Under a bench washer, an opening in the floor gives access to the lift's belt. Design what closes it, so that fingers and dirt stay out while a technician can still open it with one key.

The opening is 44 mm wide and runs from y = 64 to 158, centred on x = 0. The floor has M4 threads at (0, 57) and (0, 165), reached from below. Its underside is flat and stands 13.4 mm above the bench. A screw washer 16 mm across sits on the same underside at (0, 182), and two more at (±48, 52) that may stand 1.5 mm off their places. Drips of salty liquid can reach it. It carries no load. One per washer, 300 a year.

With no load and a flat seat, a flat plate is enough: 1.52 mm 5052, laser cut and left bare, since this alloy stands up to salty drips.

It measures 49 x 122 mm. At the sides it overlaps the opening by 2.5 mm, enough to close it. At the ends it overlaps by 14 mm, because the screws sit there, 7 mm in from each edge. The rear edge ends at y = 172, 2 mm short of the washer at (0, 182).

Two 4.5 mm holes take the M4 screws. The plate's lower face is still 11.9 mm above the bench, so button heads 2.2 mm high stay well clear of it. Corners are rounded to 4 mm for the hand that takes it off.

The model, in CadQuery:

```python
"""Hatch cover."""

import cadquery as cq

CLEAR = {3: 3.4, 4: 4.5, 5: 5.5}  # clearance holes
HATCH_COVER = (-24.5, 24.5, 50, 172)
HATCH_SCREWS = [(0, 57), (0, 165)]
SHEET = 1.52

x0, x1, y0, y1 = HATCH_COVER

result = (
    cq.Workplane("XY")
    .center((x0 + x1) / 2, (y0 + y1) / 2)
    .rect(x1 - x0, y1 - y0)
    .extrude(SHEET)
    .edges("|Z")
    .fillet(4)
    .cut(cq.Workplane("XY").pushPoints(HATCH_SCREWS).circle(CLEAR[4] / 2).extrude(SHEET))
)
```
